The calf cuff of an exoskeleton slides along a steel tube so that it can be centred on the patient's leg. We need the piece that joins cuff to tube and locks by hand.

- Tube: 15.875 mm outside, painted, running across behind the calf.
- Cuff shell: 3 mm sheet, flat where it meets this part, 11 mm ahead of the tube's axis. Two M5 screws, 20 mm apart along the tube and 12 mm below its axis, come through the shell and reach 8 mm beyond it.
- Lock: a cam lever with an M6 x 20 stud and a saddle 17 mm across, worked from behind.
- Load: 835 N fore and aft at the level of the cuff screws, which also tries to turn the part on the tube with 10 N m.
- It must slide freely when the lever is open.
- Sweat and cleaning wipes; 120 a year.

The grip has to resist turning as well as sliding, so I use a split block that squeezes the tube. With friction of 0.2, 10 N m on an 8 mm radius needs 10 / (2 x 0.2 x 0.008) = 3.1 kN across the bore. The jaws flex where they are thinnest, at the 3 mm walls beside the bore, and pinch the tube between their upper edges and the bore's floor. The stud pulls 13 mm above the middle of those walls and each jaw presses 9.5 mm in from it, so the two press with 2 x 13 / 9.5 = 2.7 times the stud's force, and the grip takes 1.1 kN. Before that, the 0.125 mm of play has to be taken up, which turns each jaw by 0.125 / 9.5 = 0.013 rad. Each wall bends like a strip 3 mm thick and about 7 mm long, so this takes about 9 N m, or 0.7 kN at the stud, and stresses the wall to 190 MPa, against a yield of 276 MPa. The stud needs about 1.8 kN in all. An M6 lever can give that, but the hold on paint is to be tested.

The block is 22 x 41 x 32 mm, milled from 6061-T6 and anodised. The bore is 16 mm, for free sliding, and the slit is 1.6 mm. One jaw is tapped M6 and the other is drilled clear, so closing the lever draws them together, with about 8 mm of thread in use. The length of 32 mm leaves 3.5 mm of metal beyond each cuff screw. The M5 holes are tapped right through.

The model, in CadQuery:

```python
"""Tube clamp, about the tube's axis: X to the rear, Y up, Z along the tube."""

import cadquery as cq

CLEAR = {2: 2.4, 3: 3.4, 4: 4.5, 5: 5.5, 6: 6.6, 8: 9}  # ISO 273 clearance holes


def pairs(x, *ys):
    return [(s * x, y) for y in ys for s in (-1, 1)]


CUFF_SCREWS = pairs(10, 0)
CLAMP_T, CLAMP_L, CLAMP_BORE, CLAMP_STUD_Y, CLAMP_FOOT_Y, SLIT = 22, 32, 16, 13, -12, 1.6


def split_clamp(length):
    x, y0, y1 = CLAMP_T / 2, CLAMP_FOOT_Y - 7, CLAMP_STUD_Y + 9
    body = (
        cq.Workplane("XY")
        .center(0, (y0 + y1) / 2)
        .box(CLAMP_T, y1 - y0, length)
        .edges("|Z")
        .fillet(3)
    )
    bore = cq.Workplane("XY").circle(CLAMP_BORE / 2).extrude(length / 2, both=True)
    slit = cq.Workplane("XY").box(SLIT, 30, length, centered=(True, False, True))
    stud = cq.Workplane("YZ").center(CLAMP_STUD_Y, 0)
    thread = stud.circle(6 / 2).extrude(-x)
    clearance = stud.circle(CLEAR[6] / 2).extrude(x)
    return body.cut(bore).cut(slit).cut(thread).cut(clearance)


foot_holes = (
    cq.Workplane("YZ")
    .pushPoints([(CLAMP_FOOT_Y, a) for a, b in CUFF_SCREWS])
    .circle(5 / 2)
    .extrude(CLAMP_T / 2, both=True)
)

result = split_clamp(CLAMP_L).cut(foot_holes)
```
